- Stop on a robot's hooking tool. It keeps a part that hangs on the tool's pins from swinging in against the tool's head.
- Datum: the tool's axis and the flat face of an aluminium bar, 64 mm wide, on which the block sits.
- The head beside it is 90 mm across. Its flange, 132 mm across, begins 37 mm from the bar's face. Behind that, 46 mm from the face, is a lid 148 mm across.
- The nearest pin begins 105 mm from the axis and leans away.
- The bar has two M6 threads, 82 mm from the axis and 13 mm to either side of the middle.
- Load: knocks of about 260 N from a hanging part.
- 120 a year.

The free space is a pocket between head, flange and pin, and a plain block fills it. It reaches from 48 to 100 mm off the axis, 3 mm clear of the head and 5 mm clear of the pin. At 32 mm high it stops 5 mm short of the flange.

The two M6 screws stand 8 mm outward of the block's middle. There their heads lie just outside the lid's 74 mm radius, so a straight key reaches them with the tool assembled. The heads are sunk 8 mm, out of a part's way.

A 260 N knock at the block's free edge tips it with 260 × 32 = 8.3 N m. The screws sit 34 mm from its inner edge and share 245 N, which is little for M6.

6061-T6 keeps weight off the wrist. The block is sawn from flat bar, 52 × 50 mm, drilled and counterbored on the mill, then tumbled and anodised.

The model, in build123d:

```python
"""Tool front block. The origin is the middle of the face that sits on the bar, 74 mm off the tool's axis; x points away from the axis, z away from the bar."""

from collections import namedtuple
from build123d import *

UP = (0, 0, 1)
ON = (Align.CENTER, Align.CENTER, Align.MIN)
UNDER = (Align.CENTER, Align.CENTER, Align.MAX)
PITCH = {3: 0.5, 4: 0.7, 5: 0.8, 6: 1, 8: 1.25, 10: 1.5, 12: 1.75, 16: 2, 18: 1, 20: 2.5, 25: 1.5, 32: 1.5}
TAP_DRILL = {3: 2.5, 4: 3.3, 5: 4.2, 6: 5, 8: 6.8, 10: 8.5, 12: 10.2, 16: 14, 18: 17, 20: 17.5, 25: 23.5, 32: 30.5}
CLEARANCE = {3: 3.4, 4: 4.5, 5: 5.5, 6: 6.6, 8: 9, 10: 11, 12: 13.5, 16: 17.5, 20: 22}
COUNTERBORE = {3: 6.5, 4: 8, 5: 10, 6: 11, 8: 15, 10: 18, 12: 20, 16: 33, 20: 40}
SUNK_HEAD = 2.24  # ISO 10642 head, in diameters
RIVET_NUT_HEAD = 12
Bore = namedtuple("Bore", "kind at out m d depth sink")


def facing(origin, z):
    return Location(Plane(origin, z_dir=z))


def grid(xs, ys, zs):
    return [(x, y, z) for x in xs for y in ys for z in zs]


def both(v, middle=0):
    return (middle - v, middle + v)


def clear(m, points, out, depth, sink=0):
    return [Bore("through", p, out, m, CLEARANCE[m], depth, sink) for p in points]


def countersink(kind, m):
    return {"countersunk": SUNK_HEAD * m, "nut seat": RIVET_NUT_HEAD}.get(kind)


def cut_holes(holes):
    for kind, m, d, depth, sink in dict.fromkeys((h.kind, h.m, h.d, h.depth, h.sink) for h in holes):
        with Locations(*[facing(h.at, h.out) for h in holes if (h.kind, h.m, h.d, h.depth, h.sink) == (kind, m, d, depth, sink)]):
            Cylinder(d / 2, depth, align=UNDER, mode=Mode.SUBTRACT)
            if kind == "tapped":
                Cylinder(TAP_DRILL[m] / 2, depth + 2 * PITCH[m], align=UNDER, mode=Mode.SUBTRACT)
            if mouth := countersink(kind, m):
                Cone(d / 2, mouth / 2, (mouth - d) / 2, align=UNDER, mode=Mode.SUBTRACT)
            if sink:
                Cylinder(COUNTERBORE[m] / 2, sink, align=ON, mode=Mode.SUBTRACT)


def outline(corners, plane=Plane.XY):
    """A face through corners (x, y) or (x, y, radius)."""
    with BuildSketch() as sketch:
        Polygon(*[c[:2] for c in corners], align=None)
        for x, y, r in (c for c in corners if len(c) == 3):
            fillet(sketch.vertices().sort_by_distance((x, y, 0))[0], r)
    face = sketch.face()
    return plane * (face if face.normal_at().Z > 0 else -face)


def oblong(w, h, r, x=0, y=0):
    return [(x + i * w / 2, y + j * h / 2, r) if r else (x + i * w / 2, y + j * h / 2) for i, j in ((-1, -1), (1, -1), (1, 1), (-1, 1))]


HEAD_END = 197
BLOCK_TOP = 165
FRONT_BLOCK_L = 52
FRONT_BLOCK_W = 50
FRONT_BLOCK_HOLES = clear(6, grid([8], both(13), [HEAD_END - BLOCK_TOP - 8]), UP, HEAD_END - BLOCK_TOP - 8, 8)
corners = oblong(FRONT_BLOCK_L, FRONT_BLOCK_W, 0)
thickness = HEAD_END - BLOCK_TOP
holes = FRONT_BLOCK_HOLES
windows = ()

with BuildPart() as part:
    extrude(outline(corners), amount=thickness)
    for window in windows:
        extrude(outline(window), amount=thickness, mode=Mode.SUBTRACT)
    cut_holes(holes)

result = part.part
```
